Two fingers close on each other in a small gripper, and each is built from two equal plates side by side. Please design the plate. Datum: its lower pivot, with the other finger towards -x.

The upper pivot is at (7.5, 20). Both turn on 2.96 mm pins, and the two plates together have 5.1 mm of room along them. The linkage keeps the finger upright. When the fingers meet, the datum pivot is 8.0 mm from the centre line. The gripping face should lie between 20 and 35 mm below the datum.

A stalled servo presses the pads with 17 N when closed and 39 N fully open. The pins' play lets a loaded finger splay by about 1 degree. Objects are hard, often dusty, and weigh up to 0.1 kg. We use 20,000 plates a year.

Two plates of 2.5 mm fill the 5 mm stack and can be blanked cleanly, with the gripping teeth cut in the same stroke. The material is 5052 aluminium, tumbled and anodised. The plate is flat, so turned over it serves the opposite finger, and one die makes all four.

An arm 7.6 mm wide joins the two pivots, whose holes are reamed to 3 mm. Below the datum the plate bends inward to a pad 12 mm high that ends at y = -33. The pad's face reaches x = -8.0, so the two pads meet on the centre line. Its teeth have a pitch of 3 mm and are 0.6 mm deep, to hold dusty objects.

The pad is toed in by 1 degree, so it comes parallel once the load has taken up the pins' play. A 3.2 mm hole behind it takes a screw that clamps the two plates together.

At the lower pivot, 39 N on a 33 mm lever gives about 29 MPa in the pair.

The model, in FreeCAD:

```python
"""Finger. The origin is the link pin; the pad faces -x."""

import math
import FreeCAD as App
import Part
from FreeCAD import Vector

M3_CLEAR = 3.2
CLAW_T = 2.5
PIN_D = 3
MODULE = 1.5
TEETH = 16
GEAR_X, GEAR_Y, LINK_X, LINK_Y = MODULE * TEETH / 2, -30, 4.5, -50
CRANK_L = 29
LINK_EYE_R = 3.8
CRANK_MEET = 7
FINGER_TIP, FINGER_END, PAD_L, PAD_TOOTH = (-2.6, -27), -33, 12, (3, 0.6)
PAD_X, PAD_TOE = -(LINK_X + CRANK_L * math.sin(math.radians(CRANK_MEET))), 1  # toed in by the angle that the pins' play splays them


def holes(points, diameter=M3_CLEAR):
    return [Part.makeCylinder(diameter / 2, CLAW_T + 2, Vector(p[0], p[1], -1)) for p in points]


KNUCKLE = Vector(GEAR_X - LINK_X, GEAR_Y - LINK_Y, 0)  # from a finger's link pin to its crank pin

pitch, depth = PAD_TOOTH
rises = [PAD_L - k * pitch / 2 for k in range(2 * PAD_L // pitch + 1)]
pad = [(PAD_X + depth * (k % 2) + rise * math.tan(math.radians(PAD_TOE)), FINGER_END + rise) for k, rise in enumerate(rises)]
back = FINGER_TIP[0] + LINK_EYE_R + 0.6

# Finger blade, with a rounded corner at the tip
points = [(back, FINGER_TIP[1]), (LINK_EYE_R, 0), (-LINK_EYE_R, 0), (-LINK_EYE_R, FINGER_END + PAD_L + 3), *pad, (back - 5.5, FINGER_END)]
outline = [Vector(x, y, 0) for x, y in points]
start, end = outline[-1], outline[0]
chord = end - start
sagitta = 5.5 - math.sqrt(5.5**2 - (chord.Length / 2) ** 2)
middle = (start + end) * 0.5 + Vector(chord.y, -chord.x, 0).normalize() * sagitta
corner = Part.Arc(start, middle, end).toShape()
blade = Part.Face(Part.Wire(Part.makePolygon(outline).Edges + [corner])).extrude(Vector(0, 0, CLAW_T))

# Arm from the link pin to the crank pin, rounded about both
along = Vector(KNUCKLE).normalize() * LINK_EYE_R
side = Vector(-along.y, along.x, 0)
shoulder = Vector(-LINK_EYE_R, 0, 0)
arm_wire = Part.Wire([
    Part.LineSegment(-side, KNUCKLE - side).toShape(),
    Part.Arc(KNUCKLE - side, KNUCKLE + along, KNUCKLE + side).toShape(),
    Part.LineSegment(KNUCKLE + side, side).toShape(),
    Part.Arc(side, (side + shoulder).normalize() * LINK_EYE_R, shoulder).toShape(),
    Part.LineSegment(shoulder, -side).toShape(),
])
arm = Part.Face(arm_wire).extrude(Vector(0, 0, CLAW_T))

finger = blade.fuse(arm).removeSplitter()
finger = finger.cut(holes([(0, 0), KNUCKLE], PIN_D) + holes([FINGER_TIP]))

result = finger
Part.show(result)
```
